- Outer insulation of one heating zone in a round furnace; 24 are stacked. Each zone takes 25.4 mm, of which a squeezed gasket fills 2.4 mm.
- Inside: a heater ring of 200 mm diameter, its outer face at about 640 °C. It is cemented in.
- Outside: a steel case of 371.6 mm inside diameter, at about 100 °C. The 24 zones together may lose about 0.7 kW.
- Four upright 12 mm rods stand 174 mm from the axis, each 8° to one side of a diagonal: at 37°, 143°, 233° and 307°. They must keep the ring from turning by more than 0.5°.
- Each zone is turned 90° further than the one below, yet all rings should be the same.
- Two 3 mm heater rods leave radially, one above the other, and are lowered in from above. A fibre strip 14 mm high and 6 mm thick is then pushed in between them from outside and cemented, to close their way. A 3 mm thermocouple enters 45° further round, 12.7 mm above the underside; one zone has a second, 8 mm beside it.
- Quantity: 288 a year.

At 640 °C ordinary ceramic fibre board will do, and routing it needs no tooling. The ring is faced to 23 mm, so that ring and gasket make 25.4 mm.

Its 351 mm diameter sets the heat loss. With 0.2 W/m K, 540 K across the ring and 610 mm of height, 2π × 0.2 × 0.61 × 540 / ln(351 / 200) gives about 0.7 kW. It also leaves 10 mm to the case, where the rods stand partly outside the rim.

The rods are not evenly spaced, so four notches would fit in one position only. I cut eight, a pair 8° either side of each diagonal. The ring then slides down at any quarter turn and at no other angle. The notches are 13 mm wide; 0.5 mm of play at 174 mm radius lets it turn by 0.17°.

A 6 mm slit from bore to rim lets the heater rods drop in from above. The fibre strip then fills it between them; left open, it would let heat straight out to the case. Two 6 mm holes serve the thermocouples, the second in every ring so that all stay alike. The bore is 200.2 mm, with 0.1 mm all round for cement.

The model, in CadQuery:

```python
"""Backing ring. z = 0 is the middle of the zone's 25.4 mm, 12.7 mm above the ring's underside."""

import math

import cadquery as cq

ZONE = 25.4
BACKING_D = 351
RING_H = 23
RING_TOP = RING_H - ZONE / 2  # on each zone a soft gasket of 3 is squeezed by a fifth; it takes up its rings' error and shrinkage, so that these don't add up
BACKING_BORE = 200.2
RING_HOLE = 6
RING_SLIT = 6
ROD_R = 174
ROD_ASIDE = 8
ROD_NOTCH = 13  # keys the ring to the upright rods
RAIL_HANDS = {45: 1, 135: -1, 225: -1, 315: 1}  # the four diagonals' angles; the signs beside them play no part here
PLUG_T = 8
BOTH = (-1, 1)


def zone_ways(body):
    """The slit for a zone's lead rods; 45 degrees further on the way of its thermocouple, and beside that one for a limit probe."""
    slit = cq.Workplane("XY").box(BACKING_D, RING_SLIT, ZONE, centered=(False, True, True))
    holes = (
        cq.Workplane(cq.Plane(origin=(0, 0, 0), xDir=(-1, 1, 0), normal=(1, 1, 0)))
        .pushPoints([(0, 0), (-PLUG_T, 0)])
        .circle(RING_HOLE / 2)
        .extrude(BACKING_D / 2)
    )
    return body.cut(slit).cut(holes)


def rod_notches(body, z0, z1):
    """Four pairs of notches, so that a layer goes down the tie rods only at whole quarter turns."""
    angles = [math.radians(a + s * ROD_ASIDE) for a in RAIL_HANDS for s in BOTH]
    notches = (
        cq.Workplane("XY", origin=(0, 0, z0))
        .pushPoints([(ROD_R * math.cos(a), ROD_R * math.sin(a)) for a in angles])
        .circle(ROD_NOTCH / 2)
        .extrude(z1 - z0)
    )
    return body.cut(notches)


ring = (
    cq.Workplane("XY", origin=(0, 0, -ZONE / 2))
    .circle(BACKING_D / 2)
    .circle(BACKING_BORE / 2)
    .extrude(RING_H)
)
ring = rod_notches(ring, -ZONE / 2, RING_TOP)
ring = zone_ways(ring)

result = ring
```
